This is the fixed frame of a drone's outrunner motor. Heights are from its sole.

- Below: a flat roof with a 19.96 mm pilot, 1.2 mm high; M3 screws from underneath on a 30 mm circle, on the axes, reaching 4.8 mm in; a 2.5 mm dowel at (0, 20).
- Bearings: two, 10 x 19 x 5 mm, undersides at z 4.9 and 18.5. Thrust pushes the lower one up.
- Stator: 42 mm bore, 10 mm long, underside at z 9.6, with a 2.5 mm key at 45°. Coils hang to z 6.6, and the wires that link them to z 5.9.
- Bell: 67.7 mm across, lower edge at z 9.1. Its hub turns over the top of the column, with a recess 24 mm across that ends at z 24.5.
- Three rubber-sealed terminals at radius 24.6 and 236.25, 270 and 303.75°: 5.5 mm holes above z 2.8, 7.4 mm flanges below.

Cooling air enters from the side, just above the roof, and goes up past the coils. Loads: 64 N, 4 N m tilting, 1.81 N m. Rain. 5,000 a year.

Bearing seats and stator seat must share one axis, so the base is turned from bar and then milled from both sides. 7075-T6 suits the slim column, whose wall is 1.7 mm round the bearings.

The seats are 18.988 mm, a light press for 19 mm rings. Some 50 °C of warming frees that press, as aluminium outgrows steel, so retaining compound holds the rings too. Between them is a 17 mm land: the lower ring pushes up against it and the upper one rests on it. The 4 N m tilt becomes about 290 N on each seat, 13.6 mm apart.

The stator is bonded on a 41.96 mm seat against a shoulder at z 9.6. Torque puts only 86 N on that bond.

Four feet, 8 mm wide between the air inlets and 6.4 mm at their narrowest, beside the screws, take the screws and the dowel in blind holes, so no water runs down a thread. Between them, 1.4 mm spokes leave sixteen openings. Fourteen let air in, and two are closed above z 2.8 to hold terminals; the third terminal goes through a foot. Pockets round the column save weight and drain into gutters in the sole.

The model, in CadQuery:

```python
"""Motor base."""

import math
import cadquery as cq

LEAD_IN = 0.3
PILOT_D = 20
MOTOR_SCREW_R = 15
DOWEL_D = 2.5
DOWEL_AT = (0, 20)
PHASE_R, PHASE_HOLE = 24.6, 5.5
MOTOR_R = 33.85
SOLE_R, RIB_TIP_R, RIM_FLAT_R, RIM_LOW, RIM_BEVEL, RIM_TOP = 22.3, 26.5, 31.2, 2.8, 6.1, 8.1
FOOT_W, SPOKE_W, SPOKE_STEP, VENT_IN, VENT_OUT = 8, 1.4, 22.5, 18.7, 30.3
RIM_IN, DECK, VENT_DEEP = 32.6, 5.1, 5.4
PHASE_ANGLES = [270 + k * 1.5 * SPOKE_STEP for k in (-1, 0, 1)]  # in the front foot and in the floors of two inlets
PHASE_SPOT = 8.4
SHOULDER_R, SEAT_R, SHOULDER = 21.8, 21, 9.6
COLUMN_R, COLUMN_TOP, LAND_D = 11.2, 23.9, 17
WELL_OUT, WELL_FLOOR, WELL_WEB, DRAIN_OUT, DRAIN_WEB = 19.7, 8.2, 2, 17.3, 6.4
GUTTER_W, GUTTER_DEEP, GUTTER_IN, GUTTER_OUT, GUTTER_ANGLES = 3.2, 2.5, 15, 21.5, (1.5 * SPOKE_STEP, 2.5 * SPOKE_STEP)
FOOT_DRILLED, DOWEL_DRILLED, DOWEL_REAMED = 6.6, 4.6, DOWEL_D - 0.02  # blind, so that no water runs down a thread
KEY_D, KEY_LONG, KEY_ANGLE = 2.5, 6, 45
BEARING_D = 19
BEARING_W = 5
LOWER_BEARING, UPPER_BEARING = 4.9, 18.5
BEARING_SEAT = BEARING_D - 0.012
STACK = 10
GLUE_GAP = 0.02


def polar(r, angle):
    return r * math.cos(math.radians(angle)), r * math.sin(math.radians(angle))


def bolt_circle(r, start=0):
    return [polar(r, start + 90 * k) for k in range(4)]


MOTOR_SCREWS = bolt_circle(MOTOR_SCREW_R)
PHASES = [polar(PHASE_R, a) for a in PHASE_ANGLES]


def between_spokes(r_in, r_out, first, second, corner):
    """The opening between two spokes, each given as (angle, width)."""
    rays = [polar(3 * r_out, a) for a in (first[0], (first[0] + second[0]) / 2, second[0])]
    opening = cq.Sketch().polygon([(0, 0), *rays, (0, 0)]).circle(r_out, mode="i")
    if r_in:
        opening = opening.circle(r_in, mode="s")
    for angle, width in (first, second):
        opening = opening.rect(4 * r_out, width, angle=angle, mode="s")
    return opening.vertices().fillet(corner).reset()


def base_outside():
    """The turned outline, from the sole round the rim to the top of the column."""
    seat_top = SHOULDER + STACK
    seat = SEAT_R - GLUE_GAP
    return [(SOLE_R, 0), (RIB_TIP_R, RIM_LOW), (RIM_FLAT_R, RIM_LOW), (MOTOR_R, RIM_BEVEL), (MOTOR_R, RIM_TOP),
            (RIM_IN, RIM_TOP), (RIM_IN, RIM_BEVEL), (RIM_IN - 1, RIM_BEVEL), (RIM_IN - 1, DECK), (SHOULDER_R, DECK),
            (SHOULDER_R, SHOULDER), (seat, SHOULDER), (seat, seat_top - LEAD_IN), (seat - LEAD_IN, seat_top),
            (COLUMN_R, seat_top), (COLUMN_R, COLUMN_TOP - LEAD_IN), (COLUMN_R - LEAD_IN, COLUMN_TOP)]


def base_bore():
    """From the top down: two bearing seats with a land between them, and the bore for the housing's pilot."""
    seat, land, pilot, under = BEARING_SEAT / 2, LAND_D / 2, PILOT_D / 2, LOWER_BEARING + BEARING_W
    return [(seat + LEAD_IN, COLUMN_TOP), (seat, COLUMN_TOP - LEAD_IN), (seat, UPPER_BEARING), (land, UPPER_BEARING), (land, under),
            (seat, under), (seat, LOWER_BEARING), (pilot, LOWER_BEARING - 1), (pilot, LEAD_IN), (pilot + LEAD_IN, 0)]


def base_vents():
    """The four air inlets between one foot and the next."""
    spokes = [(k * SPOKE_STEP, SPOKE_W if k % 4 else FOOT_W) for k in range(5)]
    return [between_spokes(0, VENT_OUT, a, b, 1.7) if FOOT_W in (a[1], b[1]) else between_spokes(VENT_IN, VENT_OUT, a, b, 2.5)
            for a, b in zip(spokes, spokes[1:])]


def vent_depth(quarter, k):
    """An inlet that carries a phase pin keeps its floor."""
    return RIM_LOW if 90 * quarter + (k + 0.5) * SPOKE_STEP in PHASE_ANGLES else VENT_DEEP


def base_well():
    """One of four pockets between the column and the stator's seat."""
    return between_spokes(COLUMN_R + 0.2, WELL_OUT, (KEY_ANGLE, WELL_WEB), (KEY_ANGLE + 90, WELL_WEB), 3.3)


def base_drain():
    """One of four openings under the wells; two gutters in the sole lead from each to the air inlets."""
    return between_spokes(COLUMN_R + 0.4, DRAIN_OUT, (0, DRAIN_WEB), (90, DRAIN_WEB), 2.5)


base = (
    cq.Workplane("XZ")
    .polyline(base_outside() + base_bore())
    .close()
    .revolve(360, (0, 0, 0), (0, 1, 0))
)
for k, vent in enumerate(base_vents()):
    for quarter in range(4):
        inlet = cq.Workplane("XY").placeSketch(vent).extrude(vent_depth(quarter, k))
        base = base.cut(inlet.rotate((0, 0, 0), (0, 0, 1), 90 * quarter))
for opening, z, deep in ((base_drain(), 0, WELL_FLOOR + 0.2), (base_well(), WELL_FLOOR, COLUMN_TOP)):
    pocket = cq.Workplane("XY", origin=(0, 0, z)).placeSketch(opening).extrude(deep)
    for quarter in range(4):
        base = base.cut(pocket.rotate((0, 0, 0), (0, 0, 1), 90 * quarter))
for angle in GUTTER_ANGLES:
    base = base.cut(
        cq.Workplane("XY")
        .polarArray((GUTTER_IN + GUTTER_OUT) / 2, angle, 360, 4)
        .slot2D(GUTTER_OUT - GUTTER_IN + GUTTER_W, GUTTER_W)
        .extrude(GUTTER_DEEP)
    )

# Seats for the phase grommets
base = base.cut(cq.Workplane("XY").pushPoints([PHASES[1]]).circle(PHASE_SPOT / 2).extrude(RIM_LOW))
base = base.cut(cq.Workplane("XY").pushPoints(PHASES).circle(PHASE_HOLE / 2).extrude(VENT_DEEP))
lead_in = cq.Solid.makeCone(PHASE_HOLE / 2 + LEAD_IN, PHASE_HOLE / 2, LEAD_IN)
for x, y in PHASES:
    base = base.cut(cq.Workplane(obj=lead_in).translate((x, y, RIM_LOW)))

base = base.cut(cq.Workplane("XY").pushPoints(MOTOR_SCREWS).circle(1.5).extrude(FOOT_DRILLED))
base = base.cut(cq.Workplane("XY").pushPoints([DOWEL_AT]).circle(DOWEL_REAMED / 2).extrude(DOWEL_DRILLED))
base = base.cut(
    cq.Workplane("XY", origin=(0, 0, SHOULDER + STACK))
    .pushPoints([polar(SEAT_R, KEY_ANGLE)])
    .circle(KEY_D / 2 + GLUE_GAP)
    .extrude(-KEY_LONG)
)

result = base
```
